- Hangs a wheelchair's leg frame from its seat rail, one on each side.
- Seat rail: welded 6061 box tube, 20 mm wide and 30 mm high. Datum: the rail's top face, directly over the seat's pivot.
- Leg pivot: 50 mm from the datum, on a line that leans 25° forward from square to the rail. Its axis runs across the chair.
- The pivot runs in two flanged bushes, 12 x 15 x 10 mm, with flanges 18 mm across and 2 mm thick.
- The leg frame's fork is 25 mm wide inside and must turn freely on the pivot.
- Worst load: the user's whole weight on the footrest while standing, 0.88 kN at each pivot, of which 0.81 kN acts square to the line above.
- Both pivots must lie on one axis.
- 1,200 needed a year. Splashes and cleaning agents.

The load bends the part like a short cantilever: about 0.81 kN acts square to it, 50 mm from the rail, or 41 N·m. A box tube of 20 x 30 x 2.5 mm, with its 30 mm side in the plane of bending, has 1,700 mm³ and sees 24 MPa at the root.

The same 20 mm width as the rail lets the sides run flush. With two 2 mm flanges it fills 24 mm of the 25 mm fork.

It is 6061, to weld to the rail. The foot is sawn at 25°, so the tube stands on the rail at the right lean without packing. The tube runs 14 mm past the pivot, which leaves 6.5 mm of wall beyond the 15 mm bush seat.

Welding would pull a finished hole out of line. The seats are therefore reamed afterwards, left and right in one pass.

The part in CadQuery (millimetres):

```python
"""Rail horn. Mitred and welded on the rail over the seat's pivot; the leg frame hangs from its eye.

Origin: the datum on the rail's top face. z runs up the tube, so it leans 25° forward from square to the rail; y points to the chair's rear.
"""

import math
import cadquery as cq

BUSH_D = 15
RAIL_W, RAIL_H, RAIL_WALL, RAIL_OVER = 20, 30, 2.5, 14
HORN_L, HORN_LEAN = 50, 25  # the leg frame hangs beside the cushion's upper front edge, so the band across the user's knees, which the leg frame carries, moves with that edge as the seat rises

top = HORN_L + RAIL_OVER
mitre = RAIL_H / 2 * math.tan(math.radians(HORN_LEAN))

# side view, with the mitre at the foot
horn = (
    cq.Workplane("YZ")
    .polyline([(-RAIL_H / 2, mitre), (RAIL_H / 2, -mitre), (RAIL_H / 2, top), (-RAIL_H / 2, top)])
    .close()
    .extrude(RAIL_W / 2, both=True)
)

# inside of the tube
bore = (
    cq.Workplane("XY")
    .workplane(offset=-RAIL_H)
    .rect(RAIL_W - 2 * RAIL_WALL, RAIL_H - 2 * RAIL_WALL)
    .extrude(RAIL_H + top)
)

# eye for the bush
eye = cq.Workplane("YZ", origin=(0, 0, HORN_L)).circle(BUSH_D / 2).extrude(RAIL_W, both=True)

result = horn.cut(bore).cut(eye)
```
